Cables climb through the middle of a robot's base joint, past gears running in grease. A tube must keep the two apart. Zero is the lower face of the reducer's output, and heights count upward.

1. It fastens to that face from below: a 70.04 mm bore for centring, and four M6 threads on a 92 mm circle.
2. From 30 to 168 mm it passes through a hollow shaft and a gear, both with a 76 mm bore, turning at up to 1,340 rpm.
3. A lip seal for a 70 mm shaft sits from 180 to 190 mm in the casting above. That casting is lowered over the tube, and afterwards turns with it.
4. A cable bundle about 50 mm across, in a plastic liner, needs a bore of at least 60 mm.
5. No grease may reach the cables. Yearly need: 150.

The seal and the centring bore both ask for 70 mm outside, which leaves 3 mm all round to the turning shaft and gear. The bore is 60.3 mm, just over the 60 mm that the liner needs. The wall of 4.85 mm is ample, since the tube carries no load.

It is C45 in one piece with its flange: a weld there could leak or pull the seal's track out of round. The flange is 108 mm across and 6 mm thick, with four 6.6 mm holes on the 92 mm circle. Its upper face gets liquid gasket, in a closed ring inside the holes, because grease can creep down through the centring bore.

The tube ends at 198 mm, 8 mm past the seal. Over the last 5.5 mm its outside tapers to 66 mm, which opens the lip as the casting comes down. That is 20°, and it starts 2.5 mm above the seal. A 1.5 mm chamfer would be too small and too steep: it would leave the end 67 mm across at 45°, where a seal for a 70 mm shaft calls for 66 mm at 15 to 30°, and the lip could fold and let grease through. Inside, a 1.5 mm chamfer is enough: it gives a liner an edge to hook onto. Tube and seal turn together, so the track doesn't wear.

The part in FreeCAD (millimetres):

```python
"""Guide tube of the base joint, J1. The brief's zero is at z = 140 here; up is +z."""

import math
import FreeCAD as App
import Part
from FreeCAD import Vector

CLEARANCE = {3: 3.4, 4: 4.5, 5: 5.5, 6: 6.6, 8: 9, 10: 11, 12: 13.5, 16: 17.5, 20: 22}  # ISO 273 medium


def polar(radius, angle):
    return radius * math.cos(math.radians(angle)), radius * math.sin(math.radians(angle))


def ring(diameter, count, first=0):
    return [polar(diameter / 2, first + 360 * k / count) for k in range(count)]


SEAL_70 = (70, 90, 10)
# outside and inside as level, diameter, level, diameter, ..., level; then the chamfer
J1_TUBE = ((134, 108, 140, SEAL_70[0], 338), (134, 60.3, 338), 1.5)
J1_TUBE_TAPER = (66, 5.5)  # opens the seal's lip: diameter at the tube's upper end, length
J1_TUBE_SCREWS = (ring(92, 4, 45), 6, 134, 140)  # places, thread, levels of head and face


def make_j1_guide_tube():
    """The taper takes the place of the upper end's outer chamfer."""
    (bottom, flange_d, shoulder, tube_d, top), (_, bore_d, _), chamfer = J1_TUBE
    end_d, length = J1_TUBE_TAPER
    flange_r, r, bore_r = flange_d / 2, tube_d / 2, bore_d / 2
    corners = [
        (bore_r + chamfer, bottom),
        (flange_r - chamfer, bottom),
        (flange_r, bottom + chamfer),
        (flange_r, shoulder - chamfer),
        (flange_r - chamfer, shoulder),
        (r, shoulder),
        (r, top - length),
        (end_d / 2, top),
        (bore_r + chamfer, top),
        (bore_r, top - chamfer),
        (bore_r, bottom + chamfer),
    ]
    points = [Vector(x, 0, z) for x, z in corners]
    profile = Part.Face(Part.makePolygon(points + points[:1]))
    tube = profile.revolve(Vector(0, 0, 0), Vector(0, 0, 1), 360)

    places, m, head, face = J1_TUBE_SCREWS
    holes = [Part.makeCylinder(CLEARANCE[m] / 2, face - head, Vector(x, y, head)) for x, y in places]
    return tube.cut(holes)


result = make_j1_guide_tube()
Part.show(result)
```
